Design the airtight cup that holds the limb in a prosthetic forearm. The limb has 195 mm girth at the brim, tapers, and goes 80 mm in; the cup mustn't turn on it.

Datum: the forearm shell's brim plane, depth inward, angles from the top toward the little finger's side.
- Shell: 66.4 mm bore at the brim. A 10 mm wide rib, 66 mm deep, can be shaped to the cup. Clear depth on the axis is 92 mm.
- Two M2.5 screws come in through the shell at 145° and 215°, 66 mm deep, with their heads seated at radius 33.5 mm.
- Air valve: 7.9 mm stem, 12 mm head, at 180°, 66 mm deep.
- Two skin electrodes, 27 x 18 x 4 mm, 45 mm deep, at 18° and -126°.
- A soft seal, 0.8 mm thick, wraps the cup's edge and lies between it and the brim.

Suction reaches 10 kPa. A press on the hand makes the limb pry with 570 N at the rib and 430 N at the mouth. Sweat is constant. Ten a year, each to its wearer.

Every limb differs, so the cup is printed, in PETG, which stands sweat. Lacquer closes the layer lines against air.

The wall is 1.6 mm. It can be that thin because the shell backs it at the mouth and at the rib, where 570 N on about 50 x 10 mm is little more than 1 MPa.

The mouth is round, to suit the bore and the seal. Further in the cup turns oval, 57 by 50 mm at the rib, so that it doesn't turn on the limb. A dome closes it at 81.6 mm, so inside the cup ends at 80 mm, where the limb does. A dome at 90 mm would leave 8.4 mm empty past the limb, and suction on an empty space makes the limb's end swell. For the same reason the dome must touch all over. The model has a plain oval one, as the brief doesn't give the shape of the limb's end; before each cup is printed, the dome is shaped to a cast of its wearer's limb. At the fitting, a pea of soft putty in the cup's end must come out pressed flat.

A 68 mm bead stands 0.8 mm above the brim. It is wider than the bore, so it stops the cup there and gives the seal an edge to grip.

Two bosses take brass inserts for the screws, and a third carries the valve. A groove 1.5 mm wide and 0.6 mm deep leads from the cup's end to the valve, so air isn't trapped under the limb. The electrode windows have 0.1 mm round each case, for bonding them in airtight.

The model, in CadQuery:

```python
"""Inner socket. The airtight cup that the limb lies in. The limb drives the air out through the valve, to which a groove leads from the cup's end. The brim plane is z = 0; Z points out of the mouth, so depths are negative, and Y is up."""

import math
import cadquery as cq

PLAY = 0.2  # an electrode's window is so much longer and wider than its case
INSERT, INSERT_LENGTH = 3.5, 4  # brass heat-set inserts, M2.5
BRIM_BORE = 66.4
LINER_SEAT, LINER_DEPTH, LINER_WALL, LINER_BEAD, LINER_TOP = BRIM_BORE / 2 - 0.15, 81.6, 1.6, 68, 2  # the depth is the limb's 80 and the wall, so no space is left under the limb
BRIM_SEAL = 0.8
VENT_WIDTH, VENT_DEPTH = 1.5, 0.6
RIB_Z = -66
LINER_ROWS = [(0, LINER_SEAT, LINER_SEAT), (-10, LINER_SEAT, LINER_SEAT), (-38, 31.3, 30), (RIB_Z, 28.5, 25)]  # depth, half width, half height
LINER_SCREW_ANGLES = (145, 215)
LINER_BOSS = 7.5
LINER_BOSS_TOP = 31.3
VALVE_ANGLE, VALVE_HOLE, VALVE_HEAD, VALVE_SEAT = 180, 8, 12, 27
SKIN_Z = -45
SKIN_TILT = 7
SKIN_RADII = (29.8, 30.3)
SKIN_THICK = 4
ELECTRODE_ANGLES = (18, -126)
ELECTRODE_LENGTH = 27
ELECTRODE_WIDTH = 18
ELECTRODE_CORNER = 3


def eased(rows, count):
    """Rows at even steps, on curves that pass through the given ones and never overshoot them."""
    steps = [math.hypot(b[0] - a[0], max(abs(v - u) for u, v in zip(a[1:], b[1:]))) for a, b in zip(rows, rows[1:])]
    rates = [[(v - u) / h for u, v in zip(a, b)] for a, b, h in zip(rows, rows[1:], steps)]
    slopes = [rates[0], *([2 * p * q / (p + q) if p * q > 0 else 0 for p, q in zip(a, b)] for a, b in zip(rates, rates[1:])), rates[-1]]
    marks, out = [sum(steps[:i]) for i in range(len(steps) + 1)], []
    for i in range(count):
        s = marks[-1] * i / (count - 1)
        k = max(j for j in range(len(steps)) if marks[j] <= s)
        t, h = (s - marks[k]) / steps[k], steps[k]
        out.append([(1 + 2 * t) * (1 - t) ** 2 * a + t * (1 - t) ** 2 * h * p + t * t * (3 - 2 * t) * b + t * t * (t - 1) * h * q for a, b, p, q in zip(rows[k], rows[k + 1], slopes[k], slopes[k + 1])])
    return out


def oval(z, wide, high, full=0.552):
    """A section across Z, from its half width and half height. full: 0.55 is an ellipse, 0.9 nearly square."""
    edges = []
    for x, y in ((wide, high), (-wide, high), (-wide, -high), (wide, -high)):
        points = [cq.Vector(x, 0, z), cq.Vector(x, y * full, z), cq.Vector(x * full, y, z), cq.Vector(0, y, z)]
        edges.append(cq.Edge.makeBezier(points if len(edges) % 2 == 0 else points[::-1]))
    return cq.Wire.assembleEdges(edges)


def domed(rows, end):
    """Rows (z, half width, half height), closed by a dome that reaches z = end."""
    z, wide, high = rows[-1]
    return rows + [(z + (end - z) * math.sqrt(1 - f * f), wide * f, high * f) for f in (0.93, 0.8, 0.65, 0.5, 0.35, 0.2, 0.08)]


def liner_skin(under=0):
    """The cup, round at its mouth and oval further in, so that it doesn't turn on the limb."""
    rows = domed([(z, wide - under, high - under) for z, wide, high in LINER_ROWS], under - LINER_DEPTH)
    return cq.Workplane(obj=cq.Solid.makeLoft([oval(*row) for row in eased(rows, 30)]))


def liner_place(angle, radius, z=RIB_Z):
    """A workplane on a circle round the cup's axis, so far from the top toward the little finger's side, with its normal outward and its x along the cup."""
    x, y = math.sin(math.radians(angle)), math.cos(math.radians(angle))
    return cq.Workplane(cq.Plane(origin=(radius * x, radius * y, z), xDir=(0, 0, 1), normal=(x, y, 0)))


mouth = LINER_SEAT - LINER_WALL
liner = liner_skin()
for angle in LINER_SCREW_ANGLES:
    liner = liner.union(liner_place(angle, LINER_BOSS_TOP).circle(LINER_BOSS / 2).extrude(-10))
for angle in LINER_SCREW_ANGLES:
    liner = liner.cut(liner_place(angle, LINER_BOSS_TOP).circle(INSERT / 2).extrude(-INSERT_LENGTH - 0.5))

liner = liner.union(liner_place(VALVE_ANGLE, VALVE_SEAT).circle(VALVE_HEAD / 2).extrude(-8))
liner = liner.cut(liner_place(VALVE_ANGLE, VALVE_SEAT).circle(VALVE_HOLE / 2).extrude(-8))
liner = liner.cut(liner_skin(LINER_WALL))

vent = (
    liner_place(VALVE_ANGLE, 0)
    .center(-LINER_DEPTH / 2, 0)
    .rect(LINER_DEPTH, VENT_WIDTH)
    .extrude(40)
)
liner = liner.cut(liner_skin(LINER_WALL - VENT_DEPTH).intersect(vent))

brim = (
    cq.Workplane("XZ")
    .polyline([
        (mouth + 0.05, 0),
        (LINER_SEAT - 0.05, 0),
        (LINER_SEAT - 0.05, BRIM_SEAL),
        (LINER_BEAD / 2, BRIM_SEAL),
        (LINER_BEAD / 2, LINER_TOP),
        (mouth + 0.05, LINER_TOP),
    ])
    .close()
    .revolve(360, (0, 0, 0), (0, 1, 0))
)
liner = liner.union(brim)

window = cq.Sketch().rect(ELECTRODE_LENGTH + PLAY, ELECTRODE_WIDTH + PLAY).vertices().fillet(ELECTRODE_CORNER)
for angle, radius in zip(ELECTRODE_ANGLES, SKIN_RADII):
    liner = liner.cut(
        liner_place(angle, radius, SKIN_Z)
        .transformed(rotate=(0, -SKIN_TILT, 0))
        .workplane(offset=-(SKIN_THICK + 2))
        .placeSketch(window)
        .extrude(2 * (SKIN_THICK + 2))
    )

result = liner
```
